Each leg of our toy is rowed by a crank through one small lever. With six legs, that is 600,000 levers a year.

Distances run along the lever from its pivot point in the crank. There it sits in a plain nylon socket, 3.72 mm across, which circles at 1.45 mm radius and 92 rpm. The lever tilts up to 28 degrees from the crank's axis and must slide a little in the socket. From 5.8 mm on, a slot 2.7 mm wide in the hip guides it sideways but leaves it free up and down. The leg takes its other end in a round hole 2.47 mm across, from 11.2 mm to a floor at 19.6 mm.

When a child pulls the foot, the crank end sees 95 N sideways or 29 N vertically. It must not stay bent.

A ball suits an end that tilts every way and slides, so the lever is a round pin with a 3.6 mm ball, 0.12 mm smaller than its socket. The 2.5 mm shank leaves room for the 28 degree tilt and runs in the slot with 0.2 mm of play.

Sideways load decides the strength: 95 N x 5.8 mm / 1.53 mm³ = 360 MPa at the slot. The vertical case gives 29 x 11.2 / 1.53 = 212 MPa at the leg. Plain soft wire would bend, so it is boron steel 23MnB4, hardened.

At 600,000 a year cold heading is the natural process: the ball is upset from wire without waste. The shank ends 19.6 mm from the ball's centre, on the floor of its hole, with a small taper to start it.

The part in build123d (millimetres):

```python
"""Leg lever. A headed ball pin along z, with the ball's centre at the origin."""

import math
from build123d import *

LIFT_ARM = 21.5
BALL = 3.6
LEVER_D = 2.5
LEVER_END = -1.9
LEVER_L, LEVER_POINT = LIFT_ARM + LEVER_END, (0.25, 0.4)  # from the ball's centre

r, ball, (taper, point) = LEVER_D / 2, BALL / 2, LEVER_POINT
neck = math.sqrt(ball**2 - r**2)
with BuildPart() as lever:
    with BuildSketch(Plane.XZ):
        with BuildLine():
            ThreePointArc((0, -ball), (ball, 0), (r, neck))
            Polyline((r, neck), (r, LEVER_L - point), (r - taper, LEVER_L), (0, LEVER_L), (0, -ball))
        make_face()
    revolve(axis=Axis.Z)

result = lever.part
```
